- Keeps a toothed belt from running off the open side of its pulley, in a robot's forearm.
- The pulley is aluminium. Its toothed face is 10 wide and 37 across; beyond it is a round seat, 26.07 across and 2 long, on which this part sits.
- The belt is 9 wide, and its back runs at 40.5 across.
- A fixed cover lies 2 mm beyond the pulley's end.
- Only light side thrust from the belt, at up to 5,000 rpm; it must never work loose.
- It is fitted once and stays on.
- Four in each robot, so 1,200 a year.

With 2 mm of seat and a cover close behind it, there is no room for screws or a retaining ring. The part is a plain ring that is pressed on.

The bore is 26.00 on a seat of 26.07. That stretches it by 0.07 / 26 = 0.27%, at most 190 N/mm², which 6061-T6 stands without yielding. It is the same metal as the pulley, so warmth does not loosen the fit. A 0.3 mm chamfer at one end of the bore leads it on.

The outside is 44 across, 1.8 mm higher than the belt's back all round, so the belt cannot climb over. At 2 mm thick the ring ends flush with the pulley and keeps the full gap to the cover.

It is turned and bored on the end of a bar and parted off, then tumbled, so that no burr touches the belt.

CAD program (CadQuery, mm):

```python
"""Pulley flange."""

import cadquery as cq

PULLEY_RIM = 44
RIM_SEAT = 26
PULLEY_Z = (1, 7, 8, 18, 20)  # nose, hub, flange, teeth, end

PULLEY_FLANGE = [
    (RIM_SEAT / 2 + 0.3, 0),
    (PULLEY_RIM / 2, 0),
    (PULLEY_RIM / 2, PULLEY_Z[4] - PULLEY_Z[3]),
    (RIM_SEAT / 2, PULLEY_Z[4] - PULLEY_Z[3]),
    (RIM_SEAT / 2, 0.3),
]

flange = (
    cq.Workplane("XZ")
    .polyline(PULLEY_FLANGE)
    .close()
    .revolve(360, (0, 0, 0), (0, 1, 0))
)

result = flange
```
